- Fills the last gap in a buoyancy pack inside a round, free-flooding hull, and adds lift there.
- Datum: the hull's axis. The skin's inside radius is 147 mm.
- A backbone channel runs along the bottom; its upper edges lie 97 mm below the axis.
- Two M8 tie rods run lengthwise, 70 mm to each side of the axis and 24 mm above it.
- The bulkheads stand 330 mm apart, and other buoyancy already fills 285 mm of that.
- Lift wanted: at least 1.6 kg in sea water, at depths down to 500 m.
- Four a year.

Lift at 500 m needs a material that the pressure doesn't crush, so I take rigid closed-cell foam of 360 kg/m³, in a grade rated for that depth. It is milled from a slab, which needs no mould.

The slice is 45 mm long and closes the pack between its bulkheads. Its 146.5 mm radius leaves 0.5 mm to the skin. A flat 97 mm below the axis rests on the backbone's edges and stops the slice from turning. Two 9 mm holes pass the tie rods freely.

The section is about 59,800 mm², so the volume is 2.69 litres. At 1,025 − 360 = 665 g of lift per litre, that gives 1.8 kg. Nothing else is cut out, because every hole costs lift.

The part in FreeCAD (millimetres):

```python
"""Short slice."""

import math

import FreeCAD as App
import Part
from FreeCAD import Vector

BONE_H = 40
BONE_BACK = -137
BONE_TOP = BONE_BACK + BONE_H
CAN_OFFSET = 24
FOAM_R = 146.5
TIE_Y, TIE_Z = 70, CAN_OFFSET
SHORT_SLICE_T = 45
CLEAR = {3: 3.4, 4: 4.5, 5: 5.5, 6: 6.6, 8: 9}
length = SHORT_SLICE_T

# Round profile with a flat at BONE_TOP
half_flat = math.sqrt(FOAM_R**2 - BONE_TOP**2)
left = Vector(-half_flat, BONE_TOP, 0)
right = Vector(half_flat, BONE_TOP, 0)
arc = Part.Arc(right, Vector(0, FOAM_R, 0), left).toShape()
flat = Part.LineSegment(left, right).toShape()
foam = Part.Face(Part.Wire([arc, flat])).extrude(Vector(0, 0, length))

# Tie rod holes
for x in (-TIE_Y, TIE_Y):
    foam = foam.cut(Part.makeCylinder(CLEAR[8] / 2, length + 2, Vector(x, TIE_Z, -1)))

result = foam
Part.show(result)
```
